- The fixed half of a folding joint in a drone's rotor arm. Datum: the joint's face, on the arm's axis; distances run back from it.
- Behind: a 30 mm carbon tube, its end 27 mm back, with a 4.1 mm cross hole 59 mm back, parallel to the hinge pin.
- In front: the moving half, with a knuckle 10 mm wide. It folds 100° about a 4 × 20 mm hardened pin, which lies in the plane of the face, 12 mm off the axis, and is held in this half by retaining compound.
- Around it: a locking nut, M40 × 1.5, engaging from 10 to 18 mm back. Ahead of that its bore is 38.2 mm, and behind it 40.2 mm. A 36 × 2 mm O-ring must drag on the 40.2 mm bore.
- Two 5.6 mm leads and one of 3 mm pass through.
- Load: 180 N across the arm, 300 mm ahead of the face, thousands of times.
- Outdoors, wet. 600 a year.

The load gives 54 N m at the face and 65 N m at the cross hole. A thread and a thin socket have to carry that repeatedly, so I choose 7075-T6. Bare, it would corrode against the carbon tube in the wet, so it is anodised. Nearly everything is round, so the part is turned from bar, and only the knuckles are milled and reamed.

The socket is 34 mm outside and takes 42 mm of tube, bonded and cross-bolted. Its wall is just under 2 mm, and at the bolt hole it sees about 52 MPa even if the tube carries nothing. The head is 38 mm, so the nut slides over it with 0.2 mm to spare.

Two ears, each 4.9 mm thick, straddle the knuckle with 0.1 mm a side, and the pin ends flush with them. On the side away from the pin, the front is faced flat, to be the open stop. The O-ring's groove lies right behind the thread and doubles as its run-out. A 16 mm bore passes the leads.

The part in CadQuery (millimetres):

```python
"""Short fork."""

import cadquery as cq

CORD, GLAND_DEPTH, GLAND_W = 2, 1.7, 2.7  # O-rings, squeezed 15 % in grooves that they fill to 68 %
tube, head, socket, thread, lap = 30, 38, 34, 40, 22
pin, offset, ear, tongue, step, corner, bore = 4, 12, 10, 5, 10, 3.6, 16
BOND = 0.1
THREAD_L, SLEEVE_GAP, SLEEVE_PLAY, KNUCKLE_PLAY, PIN_PLAY, CROSS_BOLT_HOLE = 8, 2, 0.2, 0.1, 0.03, 4.1
BORE_FLARE = 2  # the flare that the leads bend over
STUB_SEAT, STUB_SOCKET_END, STUB_BOLT = 27, 69, 59

reach = pin / 2 + 3  # how far the knuckles reach past the pin's axis
far = head
drag_ring_at = -step - THREAD_L - GLAND_W / 2  # its groove is also the thread's relief
drag_groove_r = (thread + SLEEVE_PLAY) / 2 - GLAND_DEPTH

# Outside and inside of the fixed half as (radius, z), from the knuckles' ends to the root
rim, back = thread / 2, -lap - SLEEVE_GAP
root, seat, end, floor = socket / 2, (tube + BOND) / 2, -STUB_SOCKET_END, -STUB_SEAT
outside = [
    (head / 2 - 0.5, reach),
    (head / 2, reach - 0.5),
    (head / 2, -step),
    (rim, -step - 1),
    (rim, back + 0.5),
    (rim - 0.5, back),
    (root, back),
    (root, end + 0.5),
    (root - 0.5, end),
]
inside = [
    (bore / 2 + BORE_FLARE, reach),
    (bore / 2, reach - BORE_FLARE),
    (bore / 2, floor + 1),
    (bore / 2 + 1, floor),
    (seat, floor),
    (seat, end + 0.5),
    (seat + 0.5, end),
]
half = cq.Workplane("XZ").polyline(outside + inside[::-1]).close().revolve(360, (0, 0), (0, 1))

groove = (
    cq.Workplane("XZ")
    .center(drag_groove_r + CORD, drag_ring_at)
    .rect(2 * CORD, GLAND_W)
    .revolve(360, (-drag_groove_r - CORD, 0), (-drag_groove_r - CORD, 1))
)
half = half.cut(groove)

# Room behind the knuckles, beside them and between them
behind = cq.Workplane("XY").box(far + offset - reach, 2 * far, reach, centered=(False, True, False)).translate((-far, 0, 0))
beside = (
    cq.Workplane("XY")
    .box(far, far - ear, step + reach, centered=False)
    .edges("|Z")
    .fillet(corner)
    .translate((0, ear, -step))
)
between = (
    cq.Workplane("XY")
    .box(far, 2 * (tongue + KNUCKLE_PLAY), step + reach, centered=(False, True, False))
    .translate((0, 0, -step))
)
half = half.cut(behind).cut(beside).cut(beside.mirror("XZ")).cut(between)

# Holes for the pin and the cross bolt
holes = (
    cq.Workplane("XZ")
    .moveTo(offset, 0)
    .circle((pin + PIN_PLAY) / 2)
    .moveTo(0, -STUB_BOLT)
    .circle(CROSS_BOLT_HOLE / 2)
    .extrude(far, both=True)
)

result = half.cut(holes)
```
